Inside the round base of a pan-tilt camera, one part carries the whole pan drive. Measured from the pan axis, it hangs from four M4 posts on a 124 mm circle, in a free diameter of 158 mm. It holds a bearing housing (four M3 on a 51 mm circle), which carries the camera's turning fork and ball: about 3 kg, centred some 150 mm above the plate, on a robot that drives outdoors. From below, a pulley's 28 mm nose passes through the plate's middle to the housing's lower bearing. A NEMA 17 motor sits 51.45 mm to one side, with a 22 mm boss and four M3 in a 31 mm square, and must shift 1 mm each way to tension its belt. Opposite, 51 mm out, sits a driver with four M4 in a 40 × 18 mm rectangle. Two M3 posts for a slip ring stand 90 mm apart across the middle, and two 18 mm grommets let cables through. The axis turns with 1 N m at most, on a pulley of 25.5 mm radius. Dry inside; 100 a year.

Putting bearing and motor on one flat plate keeps their axes parallel, which a toothed belt needs to run true. The belt pulls with only 1 / 0.0255 = 39 N; the fork and ball load the plate more. A sideways jolt of 5 g puts 3 × 5 × 9.81 × 0.15 = 22 N m on it, or 22 / 0.088 = 250 N on the two posts of one side, which stand 26 mm outside the housing's screws. Over the 58 mm width of the housing's foot that bends the plate with 250 × 26 / (58 × 3² / 6) = 75 MPa, against a yield of 355 MPa, so strength is no issue. I choose 3 mm S355 because steel is three times as stiff as aluminium of that thickness.

The disc is 150 mm across. The motor's outer screw slots reach a radius of about 71 mm, which leaves some 3.5 mm of edge, and the disc still clears the base by 4 mm all round.

The motor's boss and screws sit in slots 2 mm longer than they are wide, all parallel to the line from the pan axis to the motor. The motor slides out to tension the belt and cannot turn askew. The middle hole is 33 mm, 2.5 mm clear of the turning nose. All other holes are plain clearance holes, so the laser finishes the part in one go. Tumbling takes the burrs off before zinc plating.

The part in CadQuery (millimetres):

```python
"""Pan plate."""

import cadquery as cq

CLEAR = {3: 3.4, 4: 4.5, 5: 5.5, 6: 6.6, 8: 9, 10: 10.5}
MODULE_INSET = 8
PAN_PLATE = (150, 3)
PAN_PLATE_PCD = 124
HOUSING_PCD = 51
SLIP_POSTS = [(-45, 0), (45, 0)]
PAN_CENTRES = 51.45
BELT_SETTING = 2  # the motor slides so far in its slots to tension its belt
PAN_MOTOR = (42, 34, 31)

CAMERA_DRIVER, CAMERA_DRIVER_AT = (56, 34, 18), (0, -51)
PAN_WAY, PAN_WAYS = 18, [(-60, -12), (60, -12)]  # for cables

d, thick = PAN_PLATE
plate = (
    cq.Workplane("XY")
    .circle(d / 2)
    .extrude(thick)
    .faces(">Z")
    .workplane(origin=(0, 0, 0))
    .hole(33)
)
plate = (
    plate.faces(">Z")
    .workplane(origin=(0, PAN_CENTRES, 0))
    .slot2D(BELT_SETTING + 22.4, 22.4, 90)
    .cutThruAll()
    .faces(">Z")
    .workplane(origin=(0, PAN_CENTRES, 0))
    .rarray(PAN_MOTOR[2], PAN_MOTOR[2], 2, 2)
    .slot2D(BELT_SETTING + CLEAR[3], CLEAR[3], 90)  # NEMA 17
    .cutThruAll()
)
plate = (
    plate.faces(">Z")
    .workplane(origin=(0, 0, 0))
    .polarArray(HOUSING_PCD / 2, 45, 360, 4)
    .hole(CLEAR[3])
    .pushPoints(SLIP_POSTS)
    .hole(CLEAR[3])
    .polarArray(PAN_PLATE_PCD / 2, 45, 360, 4)
    .hole(CLEAR[4])
    .pushPoints(PAN_WAYS)
    .hole(PAN_WAY)
)
plate = (
    plate.faces(">Z")
    .workplane(origin=(*CAMERA_DRIVER_AT, 0))
    .rarray(CAMERA_DRIVER[0] - 2 * MODULE_INSET, CAMERA_DRIVER[1] - 2 * MODULE_INSET, 2, 2)
    .hole(CLEAR[4])
)

result = plate
```
